Where a survey drone's left wing plugs on, the body ends in a hollow fairing of wing section: 355 mm chord, 11.5% thick, 3% camber, flaring slightly toward the body, with a 1.5 mm skin. A closing rib is needed in its mouth. Positions are aft of the leading edge and above the chord line, in mm.
- Bonded round a carbon sleeve, 30 across, at 136 / 9.5. Wing lift brings up to 405 N here.
- Receives an 8 mm incidence pin at 43 / 5, with about 200 N vertically. The sleeve already fixes the wing fore and aft.
- Carries an electrical socket at 227 / 8: body 39 × 10.4, screws 47 apart.
- Holds two latch catches on top, near 80 and 280 aft and 10 mm inboard of the joint. Each has two 2.9 mm tapping screws, 13 apart.
- Rain must not enter the body when the wing is off.
- 150 a year.

One piece has to shut the fairing, locate the wing and hold screws from two directions. Sintered PA12 does all three without tooling. It fills the section from leading to trailing edge and is bonded all round.

The latch screws go down into the rib's edge, so it is 14 mm thick; their holes lie 10 mm from the joint face. That thickness also keeps pressures low: 405 N on the sleeve's 30 × 14 mm is about 1 MPa, and 200 N on the pin is under 2 MPa.

The pin's hole is a slot, 8.25 mm high and 1 mm longer fore and aft. It sets the wing's angle and doesn't fight the sleeve over position.

Two pockets, 52 × 22 and 32 × 22, save weight. They are cut from the inboard side and leave 2 mm at the joint face. The latch holes end 9.5 mm under the catches, which clears the screws' tips by 1 mm and leaves about 1 mm of plastic between the foremost hole and the larger pocket. At 11 mm that hole would run about 0.3 mm into the pocket, and rain could creep in along its screw. The pin's hole does go right through, and the floating socket isn't sealed; both need covers while the wing is off.

The part in build123d (millimetres):

```python
"""Left stub rib. x runs outboard from the aircraft's middle, y aft from its nose, z up from the floor.
The fairing's leading edge is at y = 537, its chord line at z = 308 and the wing joint at x = 150."""

from bisect import bisect
from functools import cache
from math import cos, hypot, pi, sin, sqrt
from build123d import *

BOND = 0.16  # glue line
SEAM = BOND / 2  # each half shell stops this far from its parting
FUSELAGE_ROWS = [(0, 7, 233, 247, 2), (30, 32, 217, 270, 2.15), (80, 61, 198, 303, 2.3), (160, 89, 176, 343, 2.3), (260, 108, 158, 376, 2.3),
                 (380, 118, 148, 396, 2.3), (520, 117, 149, 402, 2.3), (680, 107, 161, 395, 2.3), (850, 91, 178, 379, 2.3), (1000, 75, 196, 363, 2.3),
                 (1160, 58, 214, 344, 2.3), (1320, 45, 228, 327, 2.3), (1480, 37, 238, 317, 2.2), (1620, 35, 245, 317, 2.1), (1730, 35, 250, 320, 2),
                 (1770, 35, 250, 320, 2)]
FUSELAGE_WALL = 1.5
TAIL_Y = 1770
ROOT_BLEND = 16  # how far the root fairing flares where it meets the flank
ROOT_X, ROOT_Y, WING_Z = 150, 537, 308
SKIN = 1
JOINER_Y = 673
JOINER_Z = 317.5
SLEEVE_D = 30
PIN_Y = 580
PIN_Z = 313
PIN_D = 8
HINGE_SUNK = 3
PLUG_L = 53
PLUG_PAIR = 8.4
PLUG_Y = 764
ROOT_PLUG_Z = 316
LATCH_PARTS = (0.225, 0.79)
KEEPER_X = 140
KEEPER_SCREWS = 13
LATCH_LIFT = 0.15


def box(x0, x1, y0, y1, z0, z1):
    return Solid.make_box(x1 - x0, y1 - y0, z1 - z0, Plane((x0, y0, z0)))


def rod(d, z0, z1, at=Location()):
    return at * Solid.make_cylinder(d / 2, z1 - z0, Plane((0, 0, z0)))


def point(at, x=0, y=0, z=0):
    return (at * Pos(x, y, z)).position


def way(at, x=0, y=0, z=0):
    return point(at, x, y, z) - at.position


def curve(points, closed=False):
    return Edge.make_spline([Vector(p) for p in points], periodic=closed, parameters=list(range(len(points) + closed)))


def ring(*edges):
    """Closes a chain of edges with straight lines."""
    links = [Edge.make_line(a @ 1, b @ 0) if (a @ 1 - b @ 0).length > 1e-6 else None for a, b in zip(edges, (*edges[1:], edges[0]))]
    return Wire([e for pair in zip(edges, links) for e in pair if e])


def sideways(outline, reach=200):
    """A side view, drawn at x = 0, as a solid through both sides."""
    return Solid.extrude(Pos(-reach, 0, 0) * Face(outline), (2 * reach, 0, 0))


class Batten:
    """Smooth curves through rows, over their first column. They never overshoot, unless faired like a bent batten."""

    def set_out(self, rows, fair=False):
        self.rows, self.ys = rows, [r[0] for r in rows]
        steps = [b - a for a, b in zip(self.ys, self.ys[1:])]
        rates = [[(v - u) / h for u, v in zip(a, b)] for a, b, h in zip(rows, rows[1:], steps)]
        self.slopes = [rates[0], *([2 * p * q / (p + q) if p * q > 0 else 0 for p, q in zip(a, b)] for a, b in zip(rates, rates[1:])), rates[-1]]
        for _ in range(20 * fair):
            self.slopes[0] = [(3 * r - s) / 2 for r, s in zip(rates[0], self.slopes[1])]
            for k, (g, h) in enumerate(zip(steps, steps[1:]), 1):
                self.slopes[k] = [(h * (3 * p - a) + g * (3 * q - b)) / (2 * (g + h))
                                  for p, q, a, b in zip(rates[k - 1], rates[k], self.slopes[k - 1], self.slopes[k + 1])]

    def row(self, y):
        k = min(max(bisect(self.ys, y) - 1, 0), len(self.ys) - 2)
        h = self.ys[k + 1] - self.ys[k]
        t = (y - self.ys[k]) / h
        return [(1 + 2 * t) * (1 - t) ** 2 * a + t * (1 - t) ** 2 * h * p + t * t * (3 - 2 * t) * b + t * t * (t - 1) * h * q
                for a, b, p, q in zip(self.rows[k], self.rows[k + 1], self.slopes[k], self.slopes[k + 1])][1:]


class Hull(Batten):
    """A streamlined body along y through its rows. inset is a depth under its outer face."""

    def set_out(self, rows, stations, fair=False):
        super().set_out(rows, fair)
        self.stations = stations

    def sizes(self, y, inset=0):
        """Half width, half height, height of the middle, fullness."""
        wide, keel, crown, full = self.row(y)
        side, under, over, _ = (inset * hypot(1, b - a) for a, b in zip(self.row(y - 0.5), self.row(y + 0.5)))
        return max(wide - side, 0.4), max((crown - over - keel - under) / 2, 0.4), (crown - over + keel + under) / 2, full

    def half_width(self, y, z, inset=0):
        wide, high, mid, full = self.sizes(y, inset)
        return wide * max(1 - abs((z - mid) / high) ** full, 0) ** (1 / full)

    def height(self, x, y, side=1, inset=0):
        wide, high, mid, full = self.sizes(y, inset)
        return mid + side * high * max(1 - abs(x / wide) ** full, 0) ** (1 / full)

    def on_flank(self, y, z):
        x = self.half_width
        normal = Vector(2, x(y - 1, z) - x(y + 1, z), x(y, z - 1) - x(y, z + 1))
        return Plane((x(y, z), y, z), Vector(0, 0, 1).cross(normal), normal).location

    def on_crown(self, x, y, side=1):
        z = lambda u, v: self.height(u, v, side)
        return Plane((x, y, z(x, y)), z_dir=Vector(z(x - 1, y) - z(x + 1, y), z(x, y - 1) - z(x, y + 1), 2) * side).location

    def points(self, y, inset, seam=0):
        """Round a section from the right flank over the crown."""
        wide, high, mid, full = self.sizes(y, inset)
        turns = [(-cos(k * pi / 12), sin(k * pi / 12)) for k in range(24)]
        return [Vector(seam + (wide - seam) * c * (r := (abs(c) ** full + abs(s) ** full) ** (-1 / full)), y, mid + high * s * r) for c, s in turns]

    def section(self, y, inset=0):
        return Wire([curve(self.points(y, inset), closed=True)])

    def flank(self, y, inset=0):
        """The left half of a section, from the seam at the crown to the seam at the keel."""
        points = self.points(y, inset, SEAM)
        pace = curve(points, closed=True).geom_adaptor().DN(6, 1).X()
        return Edge.make_spline(points[6:19], [Vector(pace, 0, 0), Vector(-pace, 0, 0)], parameters=list(range(13)), scale=False)

    def half_shell(self, wall):
        return Solid.make_loft([ring(self.flank(y), self.flank(y, wall).reversed()) for y in self.stations])

    @cache
    def solid(self, inset=0, y0=-1e4, y1=1e4):
        first, last = max(bisect(self.stations, y0) - 3, 0), bisect(self.stations, y1) + 3
        return Solid.make_loft([self.section(y, inset) for y in self.stations[first:last]])


def spaced(*marks):
    """Stations from marks that alternate place, step, place."""
    out = []
    for a, step, b in zip(marks[::2], marks[1::2], marks[2::2]):
        count = max(round((b - a) / step), 1)
        out += [a + (b - a) * k / count for k in range(count)]
    return [*out, marks[-1]]


def foil_point(part, side, chord, camber, thick, out=0):
    """y and z on a NACA four-digit section at that part of its chord, out beyond the inside of the skin."""
    def spot(u):
        t = u * u
        mean = camber * (1 - ((t - 0.4) / (0.4 if t < 0.4 else 0.6)) ** 2)
        half = 5 * thick * (0.2969 * u - 0.126 * t - 0.3516 * t ** 2 + 0.2843 * t ** 3 - 0.1036 * t ** 4)
        return Vector(t * chord, (mean + side * half) * chord + side * SEAM * t)
    here = spot(sqrt(part))
    along = (spot(sqrt(part) + 1e-4) - spot(sqrt(part) - 1e-4)).normalized()
    return here.X - side * along.Y * out, here.Y + side * along.X * out


def foil_points(side, chord, camber, thick, out=0, start=0, end=1):
    return [foil_point((sqrt(start) + (sqrt(end) - sqrt(start)) * k / 14) ** 2, side, chord, camber, thick, out) for k in range(15)]


def foil(chord, camber, thick, out=0, start=0, end=1):
    """The section in the YZ plane, its leading edge at the origin."""
    upper, lower = ([(0, y, z) for y, z in foil_points(side, chord, camber, thick, out, start, end)] for side in (1, -1))
    return ring(curve(upper[::-1]), curve(lower)) if start else ring(curve(upper[::-1] + lower[1:]))


class Panel:
    """A straight-tapered left wing or tail panel: x runs out along it from the leading edge of its root."""

    def set_out(self, at, span, root, tip, sweep, camber, thick, spar, hinge, flap_from, flap_to, hinges, horn, throw, droop):
        self.at, self.span, self.root, self.tip, self.sweep, self.camber, self.thick = at, span, root, tip, sweep, camber, thick
        self.spar, self.hinge, self.flap_from, self.flap_to = spar, hinge, flap_from, flap_to
        self.hinges, self.horn, self.throw, self.droop = hinges, horn, throw, droop

    def chord(self, x):
        return self.root + (self.tip - self.root) * x / self.span

    def nose(self, x):
        return Pos(x, self.sweep * x / self.span, 0)

    def spot(self, x, part, side, out=0):
        return point(self.nose(x), 0, *foil_point(part, side, self.chord(x), self.camber, self.thick, out))

    def middle(self, x, part):
        return (self.spot(x, part, 1) + self.spot(x, part, -1)) / 2

    def depth(self, x, part):
        return (self.spot(x, part, 1) - self.spot(x, part, -1)).Z

    def part_at(self, x, y):
        return (y - self.nose(x).position.Y) / self.chord(x)

    def on_skin(self, x, part, side=1, out=SKIN):
        """A place on the skin: x along the span, z outward."""
        here = self.spot(x, part, side, out)
        along = self.spot(x + 1, part, side, out) - here
        return Plane(here, along, along.cross(self.spot(x, part + 1e-3, side, out) - here) * side).location

    def section(self, x, out=0, start=0, end=1):
        return self.nose(x) * foil(self.chord(x), self.camber, self.thick, out, start, end)

    def solid(self, x0, x1, out=0, start=0, end=1):
        return Solid.make_loft([self.section(x, out, start, end) for x in (x0, x1)], ruled=True)

    @cache
    def hinge_at(self, x):
        """On the hinge line: x along it, y along the top of the control surface at neutral."""
        top = self.spot(x, self.hinge, 1, SKIN)
        along = self.spot(x + 1, self.hinge, 1, SKIN) - top
        return Plane(top, along, along.cross(self.spot(x, 1, 1, SKIN) - top)).location * Pos(0, 0, -HINGE_SUNK)

    def level_at(self, x):
        """The same place, with y in the panel's own plane."""
        along = way(self.hinge_at(x), x=1)
        return Plane(self.hinge_at(x).position, along, along.cross(Vector(0, 0, 1).cross(along))).location

    def flap_at(self, x):
        return self.hinge_at(x) * Rot(-self.droop, 0, 0)


FUSELAGE, WING = Hull(), Panel()
FUSELAGE.set_out(FUSELAGE_ROWS, spaced(0, 5, 15, 7.5, 30, 12, 80, 20, 160, 33, 260, 55, 1620, 37, 1730, 20, TAIL_Y), fair=True)
WING.set_out(Pos(ROOT_X, ROOT_Y, WING_Z), span=1718, root=355, tip=173, sweep=148, camber=0.03, thick=0.115,
             spar=0.45, hinge=0.78, flap_from=890, flap_to=1668, hinges=(930, 1180, 1400, 1620), horn=1150, throw=20, droop=10)


def fairing_point(x, part, side, inset=0):
    """On the root fairing: the wing's root section, flaring into the flank."""
    def grown(out):
        return WING.at.position + WING.spot(0, part, side, out) + Vector(0, -4, 2.2 * side) * part ** 6
    far = grown(ROOT_BLEND) + Vector(0, 0.3, -0.5 * side) * ROOT_BLEND * part ** 4
    reach, spread = ROOT_X - FUSELAGE.half_width(far.Y, far.Z), far - grown(0)

    def flare(at):
        t = (ROOT_X - at) / reach
        steep = 0.15 * t + 0.85 * t ** 3
        return spread * (steep / (1 + (steep / 1.8) ** 3) ** (1 / 3))
    here = grown(FUSELAGE_WALL - inset * hypot(1, (flare(x + 1) - flare(x)).length)) + flare(x)
    return Vector(x, here.Y, here.Z)


@cache
def root_fairing(inset=0, last=ROOT_X + 7):
    spots, sections = [((k / 14) ** 2, 1 if k < 0 else -1) for k in range(-14, 15)], []
    for x in spaced(60 - inset, 7, last):
        line = curve([fairing_point(x, *spot, inset) for spot in spots])
        a, b = line @ 1, line @ 0
        sections.append(ring(line, Edge.make_three_point_arc(a, (a + b) / 2 + (0, 0.43 * (b - a).length, 0), b)))
    return Solid.make_loft(sections)


def pair(at, apart):
    return [at * Pos(x * apart / 2, 0, 0) for x in (1, -1)]


def keeper_at(part):
    here = fairing_point(KEEPER_X, part, 1)
    along = fairing_point(KEEPER_X + 5, part, 1) - fairing_point(KEEPER_X - 5, part, 1)
    return Plane(here, along, along.cross(fairing_point(KEEPER_X, part + 1e-3, 1) - here)).location * Pos(0, 0, LATCH_LIFT + 0.05)


OUTWARD = Rot(0, 90, 0)
STUB_X = ROOT_X - SEAM
JOINER_AT = Pos(0, JOINER_Y, JOINER_Z) * OUTWARD
ROOT_SOCKET = Pos(STUB_X, PLUG_Y, ROOT_PLUG_Z) * Plane.YZ.location
KEEPER_AT = [keeper_at(part) for part in LATCH_PARTS]
KEEPER_SCREW_AT = [screw for at in KEEPER_AT for screw in pair(at * Rot(0, 0, 90), KEEPER_SCREWS)]


def plug_seat(at, length):
    """Cutters for a D-sub connector: room for the pair, a window for its body and pilot holes."""
    return [at * box(-length / 2 - 1, length / 2 + 1, -7, 7, 0, PLUG_PAIR + 6), at * box(6.5 - length / 2, length / 2 - 6.5, -5.8, 5.8, -15, 1),
            *(rod(1.8, -8, 1, screw) for screw in pair(at, length - 6))]


def side_view(y, z, long, high, radius):
    with BuildSketch(Plane.YZ) as outline:
        with Locations((y, z)):
            RectangleRounded(long, high, radius)
    return outline.sketch.face().outer_wire()


@cache
def make_left_stub_rib():
    # Bonded all round, from the leading to the trailing edge, it shuts the root fairing against rain
    with BuildPart() as rib:
        add(box(KEEPER_X - 4, STUB_X, ROOT_Y - 10, ROOT_Y + WING.root + 10, 280, 360))
        add(root_fairing(FUSELAGE_WALL + BOND), mode=Mode.INTERSECT)
        add(rod(SLEEVE_D + BOND, 0, ROOT_X, JOINER_AT), mode=Mode.SUBTRACT)
        with BuildSketch(Plane.YZ), Locations((PIN_Y, PIN_Z)):
            SlotCenterToCenter(1, PIN_D + 0.25)  # the pin sets only the incidence
        extrude(amount=ROOT_X, mode=Mode.SUBTRACT)
        add([sideways(side_view(y, 316.5, long, 22, 9), STUB_X - 2) for y, long in ((622, 52), (712, 32))], mode=Mode.SUBTRACT)
        add(plug_seat(ROOT_SOCKET, PLUG_L)[1:] + [rod(2.3, -9.5, 0, at) for at in KEEPER_SCREW_AT], mode=Mode.SUBTRACT)  # the latch holes end above the pocket
    return rib.part


result = make_left_stub_rib()
```
